The lids of a bench PCR cycler are shells, open below. This cover closes one of them and holds the silicone skirt that surrounds the sample caps.
- Datum: the block's middle and the lid's underside; x across, y rearward, in mm.
- The lid's inner walls leave 71.5 mm of width, from y -95.6 to 130.7, with 3 mm corner radii. Lugs inside begin 3.1 mm above the underside.
- The skirt's neck is 62 x 99 mm with 5 mm corners, centred on the datum. Its foot below is 66 x 103 mm.
- Three 6 mm bosses of the lid, at (0, -59) and (±26, 62), can carry the cover and will be cut to suit it.
- The hinge post is already in place. With a washer on one side it fills x -16.5 to 18.1, behind y 110.
- Shutting the lid can press the skirt upward with 48 N.
- The underside is wiped with 70% ethanol.
- Yearly need: 7,500.

Everything here lies in one plane, so the cover is a flat laser-cut sheet of 5052, countersunk and left bare. It needs no mould or die.

The sheet is 2.66 mm thick and stays below the lugs. Three M3 screws hold it, with heads sunk flush so that a cloth finds no edge. Their countersinks are 1.7 mm deep and would cut right through a 1.5 mm sheet.

The skirt's opening leaves a strip only 4.5 mm wide along each side. The 48 N spread over the neck's 313 mm gives 0.15 N/mm. Taken as a beam of 99 mm, a strip sees 0.15 x 99² / 8 = 184 N mm, or 184 / (4.5 x 2.66² / 6) = 35 MPa, which 5052-H32 bears easily.

A slot 37.4 mm wide runs out through the rear edge. It clears the post's washer by 0.6 mm and lets the cover slide in round a post that is already hinged. The outline stays about 0.2 to 0.3 mm inside the lid's walls.

CAD program (CadQuery, mm):

```python
"""Lid floor."""

import cadquery as cq

LID_FRONT = -99
LID_REAR = 133
SEAT_X = 38
FLOOR_T = 2.66
LUG = (18.1, 24.3)
NOTCH_Y = 99
SUNK_HEAD = 6.8
FLOOR_SCREWS = [(0, -59), (-26, 62), (26, 62)]
SKIRT_NECK = (62, 99)


def outline(half, y0, y1, r):
    """A round-cornered plate from y0 to y1."""
    return (
        cq.Workplane("XY", origin=(0, y0, 0))
        .box(2 * half, y1 - y0, FLOOR_T, centered=(True, False, False))
        .edges("|Z")
        .fillet(r)
    )


neck_x, neck_y = SKIRT_NECK
underside = cq.Plane(origin=(0, 0, 0), xDir=(-1, 0, 0), normal=(0, 0, -1))

floor = (
    outline(SEAT_X - 2.5, LID_FRONT + 3.6, LID_REAR - 2.6, 3)
    .cut(outline(LUG[0] + 0.6, NOTCH_Y, LID_REAR + 9, 2))
    .cut(outline(neck_x / 2, -neck_y / 2, neck_y / 2, 5))
    .copyWorkplane(cq.Workplane(underside))
    .pushPoints(FLOOR_SCREWS)
    .cskHole(2 * 1.7, SUNK_HEAD, 90)
)

result = floor
```
